A shock absorber has an eye at each end, and this ring is the shell of that eye. It is welded to a stem 15 or 16 mm across, whose end is hollowed to a 14 mm radius. Inside it sits a soft bush, 17 mm long, on a sleeve 14 mm across. Taken from the ring's mid-plane, the bush is 22.6 mm across for 6 mm each way, then flares to 24.1 mm near its rounded ends. The ring should squeeze it by at least 0.3 mm all round and keep it from creeping out sideways. Fork cheeks stand 10.5 mm either side of the mid-plane and must not be touched. Landings push 6,000 N through the eye towards the stem, and damping can pull with 3,000 N. Mud and water get everywhere. With two in each unit, 200,000 are made a year.

The hollowed stem fixes the outside at 28 mm. A width of 18 mm leaves 1.5 mm to each fork cheek. The ring is parted from S355 tube, which welds readily, and painted after welding.

The bore is 22 mm over the middle 12 mm and opens as a cone to 24.5 mm at both faces. One shape does three jobs: the cones lead the oversize bush in, the narrow waist stops it creeping out, and the wall is thickest, 3 mm, where the ring needs stiffness. In a pull, the two sides of the ring share the load over about 50 mm² each, so 3,000 N gives 30 MPa before bending. A push goes through the bush straight into the stem. The outer edges have a 0.5 mm chamfer.

CAD program (CadQuery, mm):

```python
"""Eye ring. Its axis is z and one face lies at z = 0, so the mid-plane is at z = 9."""

import cadquery as cq

RING_D, RING_MOUTH, RING_W, RING_EDGE = 28, 24.5, 18, 0.5
RING_BORE, RING_LEAD = 22, 3  # the waist stiffens the ring and locks the bush in

outer, mouth, bore = RING_D / 2, RING_MOUTH / 2, RING_BORE / 2
ring = (
    cq.Workplane("XZ")
    .polyline([(mouth, 0), (outer, 0), (outer, RING_W), (mouth, RING_W), (bore, RING_W - RING_LEAD), (bore, RING_LEAD)])
    .close()
    .revolve(360, (0, 0, 0), (0, 1, 0))
    .edges("%CIRCLE")
    .edges(cq.selectors.RadiusNthSelector(-1))
    .chamfer(RING_EDGE)
)

result = ring
```
